On a small aircraft each foam control surface is turned by a servo through a coupling that parts when the panel is removed. This piece is the surface's end of it; 4,000 a year. Measure along the hinge line, z toward the surface, in mm.

1. A steel stud, 4.2 diameter with an M2 x 8 thread, stands 7 behind the hinge line. Its shoulder is at z 10.7 and its point at z −7.8.
2. A steel pin, 4 x 18, stands 7 ahead of the line, from z −5.8 to 12.2. Both are parallel to it.
3. The servo's arm drives them at about z −5, with up to 0.4 N m at stall.
4. The torque goes into a carbon tube of 4 bore, in line with the stud, that starts at z 12.2.
5. The foam's root face is at z 6.7. A recess in it, open toward the line, reaches 10.7 behind the line and to z 12.3. A 3.1 hole, 20 behind the line, runs to z 19.7.
6. A fixed frame ends at z 3.7, and the panel leaves 11.1 free ahead of the line.

At stall the pair takes 0.4 / 0.014 = 29 N each, about 10 mm out from the horn. That tries to lever them loose, so both need depth. An oblong boss, 21 x 7 mm and 7.5 mm deep, holds them. The stud's plain pin sits 6 mm deep in a 4.25 mm bore, which keeps bending out of its thin M2 thread. The other pin is pressed through a reamed 3.97 mm hole.

Behind the stud the boss runs on as a 16 mm spigot, glued into the tube. The thread runs into this spigot, where the tube supports it. A 2 mm plate lies against the foam, and a 3 mm peg, 20 mm behind the hinge line, keys it there.

Glass-filled nylon, injection-moulded, is stiff enough. A 3.4 mm hole between the two pins keeps the walls even. The pin's seat and the thread are finished in one jig, to hold their spacing.

The model, in CadQuery:

```python
"""Drive horn. Root plate of a control surface. Its boss takes the drive pin ahead of the hinge line and the drive stud behind it, and runs on as a spigot into the torque tube."""

import math

import cadquery as cq

LEAST_DRAFT = 0.011
GLUE = 0.05
HORN_Z, SURFACE_Z = 4.7, 6.7  # faces of the drive horn's plate, along the hinge
STUD_ARM = 7
PEG_ARM = 20
HORN_REACH = 12
HORN_BOSS, HORN_SPIGOT, STUD_SEAT = (7, 12.2), 16, 6  # width and top of the boss; length in the torque tube; depth of the stud's pin in the boss
DRIVE_PIN, DRIVE_PIN_SEAT, HORN_CORE = (4, 18), 3.97, 3.4  # pressed through the horn's boss, which is cored between pin and stud
TORQUE_TUBE = (5, 4)
DRIVE_STUD, STUD_PILOT = (4.2, 18.5, 2, 8), (1.6, 11)  # pin and its length, thread and its length; tap drill and its depth in the horn
STUD_Z = HORN_Z + STUD_SEAT  # the drive stud's shoulder


def rod(start, d, length, taper=0):
    return cq.Workplane("XY", origin=start).circle(d / 2).extrude(length, taper=taper)


drilled = True

wide, top = HORN_BOSS
top_wide = wide - 2 * (top - HORN_Z) * LEAST_DRAFT
draft = math.degrees(math.atan(LEAST_DRAFT))
spigot = TORQUE_TUBE[1] / 2 - GLUE / 2

boss = (
    cq.Workplane("XY", origin=(0, 0, HORN_Z))
    .slot2D(2 * STUD_ARM + wide, wide)
    .workplane(offset=top - HORN_Z)
    .slot2D(2 * STUD_ARM + top_wide, top_wide)
    .loft(ruled=True)
)
plate = (
    cq.Workplane("XY", origin=(0, 0, HORN_Z))
    .polyline([(3.5, -3), (6, -4.5), (28, -2.5), (28, 2.5), (6, 4.5), (3.5, 3)])
    .close()
    .extrude(SURFACE_Z - HORN_Z)
)
horn = (
    boss.union(plate)
    .union(rod((STUD_ARM, 0, top), 2 * spigot, HORN_SPIGOT, draft))
    .union(rod((PEG_ARM, 0, SURFACE_Z), 3, HORN_REACH, draft))
    .cut(rod((STUD_ARM, 0, HORN_Z), DRIVE_STUD[0] + 0.05, STUD_SEAT))  # the stud's pin bears here, so that its thread takes no bending
    .cut(rod((0, 0, HORN_Z), HORN_CORE, top))
    .cut(rod((-STUD_ARM, 0, HORN_Z), DRIVE_PIN_SEAT if drilled else DRIVE_PIN[0] - 0.3, top))
)
if drilled:
    horn = horn.cut(rod((STUD_ARM, 0, STUD_Z), DRIVE_STUD[2], DRIVE_STUD[3] + 1))  # M2
    horn = horn.cut(rod((STUD_ARM, 0, STUD_Z), *STUD_PILOT))

result = horn
```
